In a linear slide, a pair of angular contact bearings sits in a blind bore, and this part keeps their outer rings pressed home. Sizes in mm from the face of the bearing block, on the screw's axis.

- Bore: 32 across. The outer ring's face lies 1 below the block's face, give or take the bearings' width tolerance, and may be touched from 28 to 31.4 across.
- The rings need about 5 kN of preload at any bearing width, and the screw pulls outward with up to 2,400 N.
- Block: 49 square, with four M4 threads on a 33.2 square.
- Turning inside: a collar 20.5 across, and a nut 26 across whose end lies 4 in front of the block.
- Room in front of the block: 8, screw heads included.
- Dry air; 1,000 pieces a year.

If the flange met the block first, the preload would depend on the bearings' width. A spigot 1.5 mm long reaches rings that lie 1 mm deep, so the flange stands 0.5 mm off and the screws always load the rings. Four M4 screws at 1 N m give about 1,250 N each. They have button heads, 2.2 mm high, which end 6.7 mm in front of the block; cap heads would end at 8.5 mm, outside the room.

The spigot is 31.9 mm across, 0.1 under the bore. The 28 mm hole clears the turning nut by 1 mm all round and leaves the outer ring's edge to press on.

The flange is 47 mm square and 4 mm thick. Two screws on each side bend it across the hole with about 18 N m. On the 19 x 4 mm of metal left there, that is some 350 MPa, not counting the spigot. Aluminium 6061 would yield, so it is milled from C45 steel. Even that yields at about 340 MPa if it is only normalised, so the plate needs a tightening test, and the screw torque must be kept. It is tumbled and blackened.

The model, in FreeCAD:

```python
"""Retainer. z = 0 is the flange's face toward the block, 0.5 in front of it; the spigot points along +z, into the bore."""

import math
import FreeCAD as App
import Part
from FreeCAD import Vector

AXIS_Z = 50
CLEAR = {4: 4.5, 5: 5.5, 6: 6.6, 8: 9}
FIXED_BEARING = (15, 32, 9)
RETAINER_W = 47
RETAINER_T = 4
RETAINER_R = 5
THROAT_D = 28
SPIGOT_L, SPIGOT_PLAY, SPIGOT_EDGE = 1.5, 0.1, 0.3  # presses the outer rings
NUT_PCD = 47
NUT_ANGLES = (0, 45, 135, 180, 225, 315)
SIDES = (-1, 1)


def pair(y, z):
    return [(side * y, z) for side in SIDES]


def square(width, z=AXIS_Z):
    return [spot for rise in SIDES for spot in pair(width / 2, z + rise * width / 2)]


def hole(x, y, radius):
    return Part.makeCylinder(radius, RETAINER_T + SPIGOT_L + 2, Vector(x, y, -RETAINER_T - 1))


TOWER_SQUARE = NUT_PCD * math.sin(math.radians(NUT_ANGLES[1]))  # 33.2, the square of the block's M4 threads

flange = Part.makeBox(RETAINER_W, RETAINER_W, RETAINER_T, Vector(-RETAINER_W / 2, -RETAINER_W / 2, -RETAINER_T))
flange = flange.makeFillet(RETAINER_R, [e for e in flange.Edges if e.BoundBox.ZLength > RETAINER_T / 2])

spigot = Part.makeCylinder((FIXED_BEARING[1] - SPIGOT_PLAY) / 2, SPIGOT_L)
spigot = spigot.makeChamfer(SPIGOT_EDGE, [e for e in spigot.Edges if e.CenterOfMass.z > SPIGOT_L - 0.01])

retainer = flange.fuse(spigot).removeSplitter()
holes = [hole(0, 0, THROAT_D / 2)]
holes += [hole(x, y, CLEAR[4] / 2) for x, y in square(TOWER_SQUARE, 0)]
retainer = retainer.cut(holes)

result = retainer
Part.show(result)
```
